The left edge of a robot's lower deck, a plastic plate 5 mm thick and 156 mm wide, needs guarding against knocks and stiffening along its length. Measured from the centre of the rear post, which stands 11.5 mm in from the edge and is an 8 mm hexagon with its corners pointing across the deck, two M4 screws pass through the deck 12 and 69 mm ahead, both 9 mm in from the edge. A battery begins 19.5 mm behind the post and a front rail 119 mm ahead of it; a board holder stands 18.9 mm in from the edge, and the wheels turn 7 mm outside it. Five are made a year, for dry indoor use.

Stock aluminium angle does both jobs: its 20 mm leg lies on the deck and its 10 mm leg hangs over the edge. At 1.5 mm thick it has 306 mm⁴, and with aluminium's 69 GPa that is about 6.5 times the bending stiffness of the whole plastic deck, 1,625 mm⁴ at 2 GPa.

The angle is sawn to 123 mm, which ends 1.5 mm short of the front rail. Its outer face stands 1.5 mm beyond the deck, so 5.5 mm remains to the wheels. Inside, it stops 0.4 mm short of the board holder.

The rear post would stand in the long leg, so a notch 10.5 mm long leaves a 7 mm land beside it and clears the post by at least 1 mm. The cutter leaves a 2.5 mm radius in the corner. The rear screw has a round 4.5 mm hole that fixes the rail's place; the front one has a slot.

CAD program (build123d, mm):

```python
"""Left rail. Guards the deck's edge; the notch clears the rear post.

Drawn upside down: x points ahead, y in from the rail's outer face and z down. The rear post's centre is at x = -24.5, y = 13.
"""

from build123d import *

M4_CLEAR = 4.5
ANGLE_W, ANGLE_H, ANGLE_T = 20, 10, 1.5
SIDE_RAIL_FROM = -30
SIDE_RAIL_TO = 93
NOTCH_L = 10.5
NOTCH_LAND = 7
NOTCH_R = 2.5
RAIL_SCREW_X, RAIL_SCREW_IN, RAIL_SLOT = (-12.5, 44.5), 10.5, 5
CUT = Mode.SUBTRACT


def angle_bar(x0, x1):
    """Stock angle along x with its outer corner on the axis: the long leg points to +y, the short one to +z."""
    with BuildPart() as bar:
        with BuildSketch(Plane.YZ.offset(min(x0, x1))):
            Rectangle(ANGLE_W, ANGLE_T, align=Align.MIN)
            Rectangle(ANGLE_T, ANGLE_H, align=Align.MIN)
        extrude(amount=abs(x1 - x0))
    return bar.part


with BuildPart() as rail:
    add(angle_bar(SIDE_RAIL_FROM, SIDE_RAIL_TO))
    with BuildSketch():
        with Locations((SIDE_RAIL_FROM, ANGLE_W)):
            RectangleRounded(2 * NOTCH_L, 2 * (ANGLE_W - NOTCH_LAND), NOTCH_R)  # round corner
        with Locations((RAIL_SCREW_X[0], RAIL_SCREW_IN)):
            Circle(M4_CLEAR / 2)
        with Locations((RAIL_SCREW_X[1] + RAIL_SLOT / 2, RAIL_SCREW_IN)):
            SlotCenterToCenter(RAIL_SLOT, M4_CLEAR)
    extrude(amount=ANGLE_T, mode=CUT)

result = rail.part
```
